Forearm body, 60 a year. Origin on the elbow axis: X to the hand, Y to the thumb, Z along the axis.

- Hinge bars: faces at Z ±54, leaning 4° toward Y; M4 at 66, 95 and 124 mm. Through their holes at 80.5 mm a blade adjusts the electrodes.
- Limb cup: oval rim 96.4 x 90 mm, X 43 to 52, centred on Y 4.5; M3 feet at X 115.5, Y -9.5 and 18.5.
- Wrist ring: 63.5 mm spigot, 12 deep, at X 246, Y 22; 9 mm key 120° from Y toward Z.
- Battery hatch: 86 x 47 mm at (186, 19.5, -23.5), M3 at ±38.5.
- M12 switch at (125, 59, 4).
- Wire guide (150, -11, 40), coupler cage (200, -3, 36), charging block (199, -27, 20).
- 8 mm sound vent at X 196.

Two 1 mm leads pass from the sweaty limb's room to dry electrics. One bar may bring 30 N m.

Almost every face here carries something, inside or out, so I sinter the shell from PA12 in one piece with its bosses, seats and inner wall, then smooth and paint it. The wall is 2 mm.

The bars get flat seats with room for M4 inserts. With 30 N m on one bar, its outer screws, 58 mm apart, take about 520 N each; on an insert of 5 x 6 mm that is 17 MPa. Between the screws the seats are hollow to save mass.

A 4 mm wide hoop locates the cup's rim with 0.3 mm of room, and a shoulder behind it takes the push, notched where the electrodes pass. At X 115.5 a 1.6 mm bulkhead carries the cup's feet and parts the limb from the electrics. The leads cross it in two 4 mm grommet holes, and two 3 mm drains in front of it let sweat out.

The switch's nut sits in a hexagon pocket, so the switch is tightened from outside. The hatch opening has a 1 mm rebate for its gasket.

The model, in CadQuery:

```python
"""Shell. A bulkhead parts the limb's room from that of the electrics; sweat and washing water run out through two drains at its foot."""

import cadquery as cq
import math

X, Y, Z = cq.Vector(1, 0, 0), cq.Vector(0, 1, 0), cq.Vector(0, 0, 1)
SEAM = 0.3  # room round a sintered piece


def polar(radius, angle):
    return radius * math.cos(math.radians(angle)), radius * math.sin(math.radians(angle))


BAR_LEAN = 4  # hinge bars against the wrist axis
WRIST_Y = 22
WRIST_TURN = 26
FORE_SEAT = 54
FORE_HALF = 10
FORE_END = 134
BAR_HOLE_X, BAR_HOLE_PITCH, BAR_HOLES, BAR_HOLE_D = 44.5, 7.2, 12, 4  # every fourth takes a screw
SHELL_ROWS = [(-36, -46, 53.5, 48.3), (-1, -48, 55.5, 48.7), (34, -48, 57, 48.7), (69, -44, 58, 47.5), (104, -38, 58.4, 45.3),
              (139, -31, 58.3, 42.5), (174, -25, 57.8, 39.5), (210, -18, 57, 36.5), (246, -12.2, 56.2, 34)]
SHELL_WALL = 2
SHELL_TRIM = [(-60, -70), (-32, -70), (-32, 14, 30), (-20, 33, 24), (0, 41, 40), (27, 57, 20), (33, 75), (-60, 75)]
LIMB_Y = 4.5
CUP_RIM, CUP_OVAL, HOOP_WIDTH, HOOP_SHOULDER = (43, 52), (48.2, 45), 4, 2  # every cup has this rim: its ends and half axes
CUP_SCREW_YS = (LIMB_Y - 14, LIMB_Y + 14)
CUP_FOOT = 9
BULKHEAD_X, BULKHEAD_T, DRAIN_D, DRAIN_ANGLES = 115.5, 1.6, 3, (205, 320)
GROMMETS = {"back electrode": (-17, 21), "palm electrode": (28, -21)}
GROMMET_HOLE = 4
ELECTRODE = (27, 18, 10)
ELECTRODE_AT = (75.8, 5.6, 30)
ELECTRODE_TILT = 23
GAIN_X = -6
SWITCH_AT, SWITCH_PANEL, SWITCH_SEAT, SWITCH_FLATS, SWITCH_NUT_T = (125, 59.2, 4), 5, 19, 14, 2
GUIDE_AT, GUIDE_SIZE, GUIDE_SCREWS = (150, -11, 40), (16, 20, 8), (-6.2, 6.2)
CAGE_AT = (200, -3.3, 36)
CAGE_LEAN = 7
CAGE_SCREWS = [(-12, 3.8), (12, 3.8)]
KEY_ANGLE, KEY_WIDTH = 94, 9  # round the wrist, from the thumb toward the back
CHARGE_AT, CHARGE_SCREWS, JACK_X = (199, -27, 20), (-16.5, 14), -3
VENT_AT = (196, 18)
VENT_ANGLE = -25
VENT_R = 38.3
VENT_HOLE = 3
VENT_D = 8
HATCH_AT, HATCH_SIZE, HATCH_WINDOW, HATCH_SCREWS = (186, 19.5, -23.5), (86, 47), (64, 40.6), (-38.5, 38.5)
GASKET = (69.6, 46.2)
GASKET_REBATE = 1
RING_SPIGOT = 63.5
RING_DEPTH = 12
RING_BORE = 60.7


def block(x0, x1, y0, y1, z0, z1, r=0):
    """A box between its limits, its upright edges rounded by r."""
    body = cq.Workplane(origin=(x0, y0, z0)).box(x1 - x0, y1 - y0, z1 - z0, centered=False)
    return body.edges("|Z").fillet(r) if r else body


def rod(at, way, d, length):
    return cq.Solid.makeCylinder(d / 2, length, cq.Vector(at), cq.Vector(way))


def oval_body(rows, wall=0):
    """A loft through the ellipses of rows, less a wall."""
    wires = []
    for x, y0, y1, half in rows:
        oval = cq.Edge.makeEllipse((y1 - y0) / 2 - wall, half - wall, cq.Vector(x, (y0 + y1) / 2, 0), X, xdir=-Y)
        wires.append(cq.Wire.assembleEdges([oval]))
    return cq.Workplane(obj=cq.Solid.makeLoft(wires))


BAR_HOLE_XS = [BAR_HOLE_X + k * BAR_HOLE_PITCH for k in range(BAR_HOLES)]
BAR_SCREW_XS = BAR_HOLE_XS[3::4]
ELECTRODES = [cq.Location((ELECTRODE_AT[0], ELECTRODE_AT[1], 0), (1, 0, 0), turn) * cq.Location((0, 0, ELECTRODE_AT[2]), (0, 1, 0), ELECTRODE_TILT)
              for turn in (0, 180)]
CAGE = cq.Location(CAGE_AT, (0, 0, 1), CAGE_LEAN)
VENT_WAY = cq.Vector(0, *polar(1, VENT_ANGLE))
VENT = cq.Vector(*VENT_AT, 0) + VENT_WAY * VENT_R


def hatch_block(length, width, r, top):
    x, y, _ = HATCH_AT
    return block(x - length / 2, x + length / 2, y - width / 2, y + width / 2, -50, top, r)


def cage_pad(inset=0):
    """The flat seats of the coupler's cage and the charge block."""
    (_, y, z), side = CAGE_AT, CHARGE_AT[1] + inset
    pad = block(CHARGE_AT[0] - 21 + inset, CHARGE_AT[0] + 21 - inset, side, y + 10 - inset, 10 + inset, z - inset)
    pad = pad.edges("|X").edges("<Y").edges("<Z").fillet(2)
    return pad.edges("|X").edges("<Y").edges(">Z").fillet(6 - inset)


ring_x, shoulder = SHELL_ROWS[-1][0], CUP_RIM[1]
cage_screws = [cq.Vector((CAGE * cq.Location((x, y, 0))).toTuple()[0]) for x, y in CAGE_SCREWS]
guide_screws = [cq.Vector(GUIDE_AT) + Y * y for y in GUIDE_SCREWS]

room = oval_body(SHELL_ROWS, SHELL_WALL)
for start, end in zip(BAR_SCREW_XS, BAR_SCREW_XS[1:]):  # the seats of the bars are hollow between their screws
    hollow = block(start + 4.5, min(end - 4.5, BULKHEAD_X - 1), -FORE_HALF, FORE_HALF, SHELL_WALL - FORE_SEAT, FORE_SEAT - SHELL_WALL, 2)
    room = room.union(hollow.rotate((0, 0, 0), (0, 0, 1), BAR_LEAN))
room = room.union(cage_pad(SHELL_WALL))
# the hoop round the cup's rim, and its shoulder, notched where the electrodes pass
hoop = (
    cq.Workplane("YZ", origin=(shoulder - HOOP_WIDTH, 0, 0))
    .rect(140, 140)
    .moveTo(LIMB_Y, 0)
    .ellipse(CUP_OVAL[0] + SEAM, CUP_OVAL[1] + SEAM)
    .extrude(HOOP_WIDTH)
)
room = room.cut(hoop)
opening = (
    cq.Workplane("YZ", origin=(shoulder, LIMB_Y, 0))
    .ellipse(CUP_OVAL[0] - HOOP_SHOULDER, CUP_OVAL[1] - HOOP_SHOULDER)
    .extrude(SHELL_WALL)
)
for y0, y1 in ((-70, ELECTRODE_AT[1] - 12), (ELECTRODE_AT[1] + 12, 70)):
    room = room.cut(block(shoulder, shoulder + SHELL_WALL, y0, y1, -70, 70).cut(opening))
room = room.cut(block(BULKHEAD_X, BULKHEAD_X + BULKHEAD_T, -70, 70, -70, 70))
for y in CUP_SCREW_YS:
    room = room.cut(rod((BULKHEAD_X, y, 0), X, CUP_FOOT, 8))
room = room.cut(hatch_block(HATCH_SIZE[0] + 4, HATCH_SIZE[1] + 4, 6, HATCH_AT[2] + 3))
for x in HATCH_SCREWS:
    room = room.cut(rod(cq.Vector(HATCH_AT) + X * x, Z, 8, 6))
for at in guide_screws + cage_screws:
    room = room.cut(rod(at, -Z, 7, 9))
for x in CHARGE_SCREWS:
    room = room.cut(rod(cq.Vector(CHARGE_AT) + X * x, Y, 7, 9))
room = room.cut(rod(cq.Vector(SWITCH_AT) - Y * SWITCH_PANEL, Y, SWITCH_SEAT - 0.4, 8))
room = room.cut(block(ring_x - RING_DEPTH - 2, ring_x + 1, -30, 70, -50, 50))

shell = oval_body(SHELL_ROWS)
# flat seats for the bars, the switch, the cable guide and the cage
seat = block(BAR_HOLE_X - 3, FORE_END + 3, -FORE_HALF - 2, FORE_HALF + 2, -FORE_SEAT, FORE_SEAT, 8)
shell = shell.union(seat.rotate((0, 0, 0), (0, 0, 1), BAR_LEAN))
shell = shell.union(cq.Workplane(obj=rod(SWITCH_AT, -Y, SWITCH_SEAT, 4)))
x, y, z = GUIDE_AT
shell = shell.union(block(x - GUIDE_SIZE[0] / 2, x + GUIDE_SIZE[0] / 2, y - GUIDE_SIZE[1] / 2, y + GUIDE_SIZE[1] / 2, 20, z, 4))
shell = shell.union(cage_pad())
shell = shell.cut(room)

trim = cq.Workplane("XY").polyline([corner[:2] for corner in SHELL_TRIM]).close().extrude(60, both=True)
for corner in SHELL_TRIM:
    if len(corner) == 3:
        x, y, r = corner
        trim = trim.edges(cq.selectors.NearestToPointSelector((x, y, 0))).fillet(r)
shell = shell.cut(trim)
shell = shell.cut(rod((ring_x + 1, WRIST_Y, 0), -X, RING_SPIGOT + 0.5, RING_DEPTH + 4))

half = KEY_WIDTH / 2 - SEAM / 2  # the key that clocks the wrist ring
key = block(ring_x - RING_DEPTH - 3, ring_x - SEAM, RING_BORE / 2, RING_SPIGOT / 2 + 1, -half, half)
shell = shell.union(key.rotate((0, 0, 0), (1, 0, 0), WRIST_TURN + KEY_ANGLE).translate((0, WRIST_Y, 0)))

nut = (  # the switch's nut is bonded in from outside
    cq.Workplane(cq.Plane(origin=SWITCH_AT, xDir=(0, 0, 1), normal=(0, 1, 0)))
    .workplane(offset=-SWITCH_NUT_T)
    .polygon(6, 2 * (SWITCH_FLATS + SEAM) / math.sqrt(3))
    .extrude(SWITCH_NUT_T + 1)
)
shell = shell.cut(nut)
shell = shell.cut(hatch_block(*HATCH_SIZE, 4, HATCH_AT[2]))
shell = shell.cut(hatch_block(GASKET[0] + 0.4, GASKET[1] + 0.4, 3, HATCH_AT[2] + GASKET_REBATE))
shell = shell.cut(hatch_block(*HATCH_WINDOW, 1, HATCH_AT[2] + 6))

# bores: at, way, diameter, depth
bores = [(cq.Vector(HATCH_AT) + X * x, Z, 4, 7) for x in HATCH_SCREWS]
bores += [((*polar(x, BAR_LEAN), side * FORE_SEAT), Z * -side, 5, 11) for x in BAR_SCREW_XS for side in (1, -1)]
bores += [(cq.Vector(SWITCH_AT) + Y, -Y, 12 + SEAM, SWITCH_PANEL + 2)]
bores += [(at, -Z, 2.2, 9) for at in guide_screws + cage_screws]
bores += [(cq.Vector(CHARGE_AT) + X * x, Y, 2.2, 9) for x in CHARGE_SCREWS] + [(cq.Vector(CHARGE_AT) + X * JACK_X, Y, 9, 5)]
bores += [((BULKHEAD_X, y, 0), X, 4, 6.5) for y in CUP_SCREW_YS] + [((BULKHEAD_X, *at), X, GROMMET_HOLE, BULKHEAD_T) for at in GROMMETS.values()]
bores += [(VENT, VENT_WAY, VENT_D + 2 * SEAM, 2), (VENT, -VENT_WAY, VENT_HOLE, 3)]
for angle in DRAIN_ANGLES:
    out = cq.Vector(0, *polar(1, angle))
    bores += [(cq.Vector(BULKHEAD_X - DRAIN_D / 2 + 0.2, LIMB_Y, 0) + out * 36, out, DRAIN_D, 20)]
for electrode in ELECTRODES:  # a 2 mm blade sets the gain while the arm is worn
    gain = cq.Plane(electrode * cq.Location((GAIN_X, 0, ELECTRODE[2])))
    bores += [(gain.origin, gain.zDir, BAR_HOLE_D, 20)]
for bore in bores:
    shell = shell.cut(rod(*bore))

result = shell
```
